Please design the bearing housing for a helicopter's drive pinion. Datum: the pinion's upright axis, z = 0 at the top of its teeth.

The teeth run from z -14 to 0 and push sideways with 250 N at 15,000 rpm. Above them a 10 mm journal reaches z 22.5. Bought bearings for it: one 10 x 22 x 6 and one 10 x 19 x 5. A 6 mm starter shaft comes up through the hollow pinion and needs a 6 x 13 x 5 bearing of its own, with its outer face at z 32, where the starter coupling begins.

The housing sits between two nylon walls 25 mm apart, each 2.5 mm thick, with 3.2 mm holes at x ±12.5, z 9 and 28. The big gear turns 1.5 mm below z = 0, and a belt pulley 17.5 mm aft of the axis. Yearly need: 1,500.

Gear mesh depends on this axis staying put under 250 N, so the housing is one 6061 block, 32 x 25 x 32 mm, milled from bar with its seats bored.

The load hangs 7 mm below the block, so the larger bearing goes right at the foot. The smaller one ends at z 22, just inside the journal's end. Their middles are 16.5 mm apart, and the lower one carries 250 x 26.5 / 16.5 = 400 N, the upper 150 N.

Seats are 0.02 mm over the bearings, for retaining compound. The 22 mm seat leaves only 1.5 mm of metal towards each wall, but it is just 6 mm deep and the nylon backs it. The starter bearing's seat is bored 5 mm deep from the top.

Eight M3 threads, 7 mm deep, meet the walls' holes. The lower row clears the large seat and passes the 19 mm bore with over 2 mm between.

CAD program (build123d, mm):

```python
"""Pinion block."""

import math
from collections import namedtuple
from build123d import *

NARROW = 15
WALL = 2.5
LEAD = 0.3  # chamfer at the mouths of the bearing seats
Y = Vector(0, 1, 0)
Z = Vector(0, 0, 1)
SIDES = (-1, 1)  # left, right
PITCH = {2: 0.4, 2.5: 0.45, 3: 0.5, 4: 0.7, 5: 0.8, 7: 0.5}
Bore = namedtuple("Bore", "kind d at way depth through", defaults=[False])  # kind: drill, flat, ream or tap


def frame_at(at, way, x_way=None):
    """The place whose z axis points along way."""
    return Plane(origin=Vector(at), z_dir=Vector(way), x_dir=x_way).location


def tap_drill_depth(hole):
    return hole.depth + 3 * PITCH[hole.d]


def hole_tool(hole):
    """What a drilled, reamed or tapped hole takes away."""
    r, depth = hole.d / 2, hole.depth
    if hole.through or hole.kind in ("flat", "ream"):
        foot = [(r, depth), (0, depth)]
    elif hole.kind == "tap":
        core, deep = r - PITCH[hole.d] / 2, tap_drill_depth(hole)
        foot = [(r, depth), (core, depth), (core, deep), (0, deep + 0.6 * core)]
    else:
        foot = [(r, depth), (0, depth + 0.6 * r)]
    mouth = [(r + LEAD, 0), (r, LEAD)] if hole.kind == "ream" else [(r, 0)]
    outline = Wire.make_polygon([(u, 0, v) for u, v in [(0, 0), *mouth, *foot]])
    return frame_at(hole.at, hole.way) * Solid.revolve(Face(outline), 360, Axis.Z)


def drill(holes):
    if holes:
        add([hole_tool(hole) for hole in holes], mode=Mode.SUBTRACT)


def outline(corners, radius=0, inset=0):
    """A polygon in the xy plane with round corners, moved in by inset; a third number is that corner's own radius."""
    points = [Vector(c[0], c[1]) for c in corners]
    hand = math.copysign(1, sum(a.cross(b).Z for a, b in zip(points, points[1:] + points[:1])))
    bends = []
    for k, corner in enumerate(corners):
        u, v = (points[k] - points[k - 1]).normalized(), (points[(k + 1) % len(points)] - points[k]).normalized()
        angle = math.atan2(u.cross(v).Z, u.dot(v))
        tip = points[k] + Z.cross(u + v) * (hand * inset / (1 + u.dot(v)))
        r = corner[2] if len(corner) > 2 else radius
        r = r and max(r - inset * math.copysign(1, angle * hand), 0.3)
        leg = r * math.tan(abs(angle) / 2)
        bends.append((tip - u * leg, tip + (v - u).normalized() * (r / math.cos(angle / 2) - r), tip + v * leg))
    edges = []
    for (start, middle, end), following in zip(bends, bends[1:] + bends[:1]):
        if (end - start).length > 1e-6:
            edges.append(Edge.make_three_point_arc(start, middle, end))
        edges.append(Edge.make_line(end, following[0]))
    return Wire(edges)


def window(x0, y0, x1, y1):
    return [(x0, y0), (x1, y0), (x1, y1), (x0, y1)]


def slab(corners, z0, z1, radius=0, inset=0, plane=Plane.XY):
    return Solid.extrude(plane * Pos(0, 0, z0) * Face(outline(corners, radius, inset)), plane.z_dir * (z1 - z0))


BEARINGS = {"683": (3, 7, 3), "684": (4, 9, 4), "685": (5, 11, 5), "686": (6, 13, 5), "688": (8, 16, 5), "6800": (10, 19, 5), "6900": (10, 22, 6),
            "6805": (25, 37, 7), "F683": (3, 7, 3), "MR126": (6, 12, 4), "MF117": (7, 11, 3)}  # bore, outside, width
BOND = 0.02
BETWEEN = NARROW - WALL  # half the room between the nylon walls
BLOCK_L = 32
BLOCK_SCREW_X = 12.5
PINION_BLOCK_H = 32
PINION_BLOCK_ROWS = (9, 28)
PINION_BEARINGS = {"6800": 22, "6900": 6}  # where their seats end; the 246 N of the teeth put 400 N on the 6900: 330 hours at full power


def block_holes(rows):
    return [Bore("tap", 3, (x, side * BETWEEN, z), -Y * side, 7) for side in SIDES for x in (-BLOCK_SCREW_X, BLOCK_SCREW_X) for z in rows]


PINION_BLOCK_HOLES = block_holes(PINION_BLOCK_ROWS)
PINION_BLOCK_SEATS = [Bore("drill", 11, (0, 0, 0), Z, PINION_BLOCK_H, True), Bore("flat", 16.5, (0, 0, 0), Z, PINION_BEARINGS["6800"] + 1.5),
                      *(Bore("ream", BEARINGS[size][1] + BOND, (0, 0, 0), Z, deep) for size, deep in PINION_BEARINGS.items()), Bore("ream", 13 + BOND, (0, 0, PINION_BLOCK_H), -Z, 5)]
high = PINION_BLOCK_H
holes = PINION_BLOCK_SEATS + PINION_BLOCK_HOLES

with BuildPart() as block:
    add(slab(window(-BLOCK_L / 2, -BETWEEN, BLOCK_L / 2, BETWEEN), 0, high, 0.5))
    drill(holes)

result = block.part
```
